Under a camera drone's hub run two payload rails, each hung at two points. This part is the link at one such point.

The datum is the underside of the hub's lower plate, which is 1.9 mm thick with one 3.4 mm hole straight above the rail. An M3 screw 8 mm long comes down through it. The rail's axis lies 50.1 mm below the datum. The rail is aluminium tube, 16 mm outside with a 1 mm wall, and ends 6 mm beyond the hanger's centre. Another clamp sits on it with its near face 10 mm from the hanger's centre on the other side. The plate under that clamp reaches beneath the hanger, 12 mm below the rail's axis.

A 2 mm dowel through the underside of the rail, at the hanger's centre, must fix it against turning and sliding. Instruments clip to the rail nearby, so keep the link slim.

In a hard landing it may see 30 N in any direction. Make 160 a year.

A slim link with an eye is enough for 30 N. I mill it from 6061-T6 flat bar, 8 mm thick throughout, which leaves 6 mm to the neighbouring clamp and stops 2 mm short of the rail's end.

The stem is 8 mm square. Pushed sideways at the rail, 30 N x 50.1 mm bends its top with about 18 MPa, even allowing for the screw hole. Fillets of 5 mm lead the stem into the eye.

The eye is 22 mm outside, 1 mm clear of the plate below, with a 16.1 mm bore, which leaves 0.05 mm all round for adhesive. A closed, bonded eye needs no clamp screw and stays small. Chamfers at both mouths help the rail in. A 2.02 mm hole through the bottom of the eye holds the dowel.

The top is tapped M3, 8 mm deep, and the screw uses 6.1 mm of it. One screw is enough, because the rail ties this hanger to the next and keeps both from turning.

The part in OpenSCAD (millimetres):

```openscad
// Rail hanger. The origin is on the rail's axis, in the middle of the hanger's thickness.
// y points up and z runs along the rail; the underside of the hub's lower plate is at y = 50.1.

$fn = 96;
eps = 0.01;

M3 = 3;
M3_CORE = 2.5;
BLIND_THREAD = 8;
BLIND_CORE = 10.5;
LEAD_IN = 0.3;
SOCKET_PLAY = 0.1;  // play of a tube in its bonded socket
CLOCK_PIN = 2;
CLOCK_SEAT = CLOCK_PIN + 0.02;
ARM_Z = 358;
PLATE_T = 1.9;
ARM_CLAMP_H = 14;
HUB_FLOOR = ARM_Z - ARM_CLAMP_H;
HUB_BOTTOM = HUB_FLOOR - PLATE_T;
RAIL_D = 16;
RAIL_Z = 292;
HANGER_W = 8;
HANGER_EYE = 22;
HANGER_FILLET = 5;
RAIL_PIN_SIDE = -90;

module drill_through(d, width) {
    cylinder(d = d, h = width + 2, center = true);
}

// An M3 hole down from the origin.
module tap_blind() {
    translate([0, 0, -BLIND_THREAD])
        cylinder(d = M3, h = BLIND_THREAD + eps);
    translate([0, 0, -BLIND_CORE])
        cylinder(d = M3_CORE, h = BLIND_CORE + eps);
}

// A pin's hole from the axis out through one wall.
module clock_hole(d, radius, side) {
    rotate([0, 0, side])
        rotate([0, 90, 0])
            cylinder(d = d, h = radius + 1);
}

// Chamfers both mouths of a tube's seat.
module lead_ins(bore, width) {
    for (turn = [0, 180])
        rotate([turn, 0, 0])
            translate([0, 0, width / 2 - 2 * LEAD_IN])
                cylinder(r1 = bore / 2 - LEAD_IN,
                         r2 = bore / 2 + LEAD_IN + eps,
                         h = 2 * LEAD_IN + eps);
}

module profile(drop) {
    offset(r = -HANGER_FILLET)
        offset(delta = HANGER_FILLET) {
            circle(d = HANGER_EYE);
            translate([-HANGER_W / 2, 0])
                square([HANGER_W, drop]);
        }
}

drop = HUB_BOTTOM - RAIL_Z;

difference() {
    linear_extrude(height = HANGER_W, center = true)
        profile(drop);
    drill_through(RAIL_D + SOCKET_PLAY, HANGER_W);
    lead_ins(RAIL_D + SOCKET_PLAY, HANGER_W);
    clock_hole(CLOCK_SEAT, HANGER_EYE / 2, RAIL_PIN_SIDE);
    translate([0, drop, 0])
        rotate([-90, 0, 0])
            tap_blind();
}
```
